The right thumb of a robot hand swings 66° across the palm, and bends 40° by a servo that swings with it. This part carries both. Datum: the swing axis, at the thumb knuckle's height; x to the palm side, y to the little finger, z to the wrist.

- Palm: a cavity from z = -58.2 to 15.2, with a 3 mm pivot pin at each end. Its walls lie at y = 13 and x = -16, with a bevel between.
- Thumb: 3 mm axle at x = 14, z = 0; root 12 mm wide; fixed 2 mm link pin at x = 7.9, z = -3.5.
- Thumb servo: 12 × 12 × 40 mm, on a 2 mm tail pin, 18 mm long, at x = 0.4, z = -46.5; the 2 mm pin of its rod goes in at x = 0, z = 1; thrust 150 N; its lead leaves sideways, toward +y, at x = 0, z = -16.
- Swing servo: 4 mm rod on an upright 2 mm pin at x = -10.5, y = -6.8, z = -5; 150 N.
- 40 a year.

The thumb's servo pushes between its tail pin and the thumb. If one piece holds both, the 150 N stay inside it and don't load the swing pivots. So I make the base an open box round the servo: 73 mm high, 19 mm wide, with a 12.5 mm gap between its cheeks.

The cheeks run out to a 10 mm radius round the thumb's axle, and hold the link's pin too. Each is 3.25 mm thick, but the tail pin ends 0.5 mm inside each outer face, so it presses with 150 / (2 × 2 × 2.75) = 13.6 MPa. PA12 bears that, and sintering gives the box, its forked crank and the cable slot in one piece. The pivots are reamed afterwards.

The crank for the swing servo stands on the back, with a 4.6 mm slot for the rod. Floor and roof take the palm's two pivot pins. A 2.6 mm hole in one cheek lets the pin of the thumb servo's rod go in once the servo is in place.

The part in build123d (millimetres):

```python
"""Right thumb base: the left one, mirrored. z = 0 lies 52 mm from the thumb's knuckle, toward the wrist; until the part is mirrored, x points to the back of the hand."""

import math
from build123d import *

def polar(r, angle):
    return r * math.cos(math.radians(angle)), r * math.sin(math.radians(angle))


FINGER_SLOT = 4.6
FINGER_PLAY = 0.25
LINK_R = 7
LINK_ANGLES = (138, 42)
AXLE_D = 3
LINK_PIN_D = 2
PIVOT_PLAY = 0.03
ROOT_W = 12
CLEVIS_W = 19
CLEVIS_R = 10
THUMB_Z = -52
THUMB_CRANK = 14
THUMB_FLEX = 40
THUMB_POSE = 24
THUMB_DROOP = 18
THUMB_SWING, SWING_CRANK, SWING_Z, THUMB_BASE_Z, THUMB_LEAD_Z = 66, 12.5, -57, (-110, -37), -68
MICRO_W = 12
MICRO_L = 40
MICRO_GAP = 12.5
MICRO_PIN = 34
AXES = {"x": Vector(1, 0, 0), "y": Vector(0, 1, 0), "z": Vector(0, 0, 1)}
ORIGIN = [(0, 0)]


def discs(d, places=ORIGIN):
    with BuildSketch() as sketch:
        with Locations(*places):
            Circle(d / 2)
    return sketch.sketch


def outline(places):
    """A polygon; a third number rounds that corner."""
    area = sum(a[0] * b[1] - a[1] * b[0] for a, b in zip(places, [*places[1:], places[0]]))
    with BuildSketch() as sketch:
        Polygon(*[p[:2] for p in (places if area > 0 else places[::-1])], align=None)
        for u, v, r in (p for p in places if len(p) > 2 and p[2]):
            fillet(sketch.vertices().sort_by_distance((u, v, 0))[0], r)
    return sketch.sketch


def rect(u0, u1, v0, v1, r=0):
    return outline([(u0, v0, r), (u1, v0, r), (u1, v1, r), (u0, v1, r)])


def belt(*circles):
    """The outline round circles (u, v, radius), listed anticlockwise."""
    spans = []
    for (u0, v0, r0), (u1, v1, r1) in zip(circles, [*circles[1:], circles[0]]):
        spans.append(math.degrees(math.atan2(v1 - v0, u1 - u0) - math.acos((r0 - r1) / math.hypot(u1 - u0, v1 - v0))))
    on = lambda circle, angle: Vector(circle[:2]) + Vector(polar(circle[2], angle))
    with BuildSketch() as sketch:
        with BuildLine():
            for k, circle in enumerate(circles):
                start, end = spans[k - 1], spans[k]
                ThreePointArc(on(circle, start), on(circle, start + (end - start) % 360 / 2), on(circle, end))
                Line(on(circle, end), on(circles[(k + 1) % len(circles)], end))
        make_face()
    return sketch.sketch


def slot(a, b, width):
    return belt((*a, width / 2), (*b, width / 2))


def pad(sketch, axis, a, b, mode=Mode.ADD):
    """Extrudes the sketch along the axis from a to b."""
    plane = {"x": Plane.YZ.offset(a), "y": Plane.XZ.offset(-a), "z": Plane.XY.offset(a)}[axis]
    return extrude(plane * sketch, abs(b - a), dir=AXES[axis] * math.copysign(1, b - a), mode=mode)


def pocket(sketch, axis, a, b):
    pad(sketch, axis, a, b, Mode.SUBTRACT)


def holes(d, axis, places, a, b):
    pocket(discs(d, places), axis, a, b)


LINK_ANCHOR, LINK_EYE = (polar(LINK_R, angle) for angle in LINK_ANGLES)
CHEEK_IN = ROOT_W / 2 + FINGER_PLAY


def tail_pin(crank, flex):
    """(across, along) from a joint to its servo's tail pin: the rod leans as far to one side as to the other."""
    return crank * (1 + math.cos(math.radians(flex / 2))) / 2, MICRO_GAP + MICRO_PIN


THUMB_TAIL = (tail_pin(THUMB_CRANK, THUMB_FLEX)[0] - THUMB_CRANK, THUMB_Z - MICRO_GAP - MICRO_PIN)
THUMB_PIN = (polar(THUMB_CRANK, THUMB_POSE - THUMB_FLEX / 2)[0] - THUMB_CRANK, THUMB_Z + polar(THUMB_CRANK, THUMB_POSE - THUMB_FLEX / 2)[1])
SWING_PIN = polar(SWING_CRANK, -THUMB_SWING / 2)


def thumb_place(x, z):
    """(x, z) from the swing axis of a place that is given from the straight thumb's knuckle."""
    back, up = polar(x, 90 + THUMB_DROOP), polar(z, THUMB_DROOP)
    return back[0] + up[0] - THUMB_CRANK, back[1] + up[1] + THUMB_Z


def make_left_thumb_base():
    """It swings about z, and holds the thumb and its servo; the swing servo's rod lies in the fork of its crank."""
    (low, high), half = THUMB_BASE_Z, CLEVIS_W / 2
    with BuildPart() as part:
        pad(rect(-8, 9.5, -half, half, 2.5), "z", low, high)
        pad(discs(2 * CLEVIS_R, [thumb_place(0, 0)]) + outline([(-THUMB_CRANK, THUMB_Z), (0, THUMB_Z - 10), (0, high), (-8, high), (-THUMB_CRANK, THUMB_Z + CLEVIS_R - 0.5)]), "y", -half, half)
        pad(belt((4, -3, 5), (*SWING_PIN, 3)), "z", SWING_Z - 5.5, SWING_Z + 5.5)
        pocket(rect(-40, MICRO_W / 2 + 0.5, THUMB_Z - MICRO_GAP - MICRO_L - 0.6, high - 3.5), "y", -CHEEK_IN, CHEEK_IN)
        pocket(rect(6, 20, -20, 20), "z", SWING_Z - FINGER_SLOT / 2, SWING_Z + FINGER_SLOT / 2)
        pocket(discs(AXLE_D, [thumb_place(0, 0)]) + discs(LINK_PIN_D, [thumb_place(*LINK_ANCHOR), THUMB_TAIL]), "y", -half, half)
        holes(LINK_PIN_D + 0.6, "y", [THUMB_PIN], 0, half)
        pocket(slot((0, THUMB_LEAD_Z), (12, THUMB_LEAD_Z), 4), "y", CHEEK_IN - 1, half)  # cable way
        holes(LINK_PIN_D + PIVOT_PLAY, "z", [SWING_PIN], SWING_Z - 5.5, SWING_Z + 5.5)
        holes(AXLE_D + PIVOT_PLAY, "z", ORIGIN, high, high - 3.5)
        holes(AXLE_D + PIVOT_PLAY, "z", ORIGIN, low, low + 6)
    return part.part


part = make_left_thumb_base()

with BuildPart() as other:
    add(mirror(part, Plane.YZ, mode=Mode.PRIVATE))

result = other.part
```
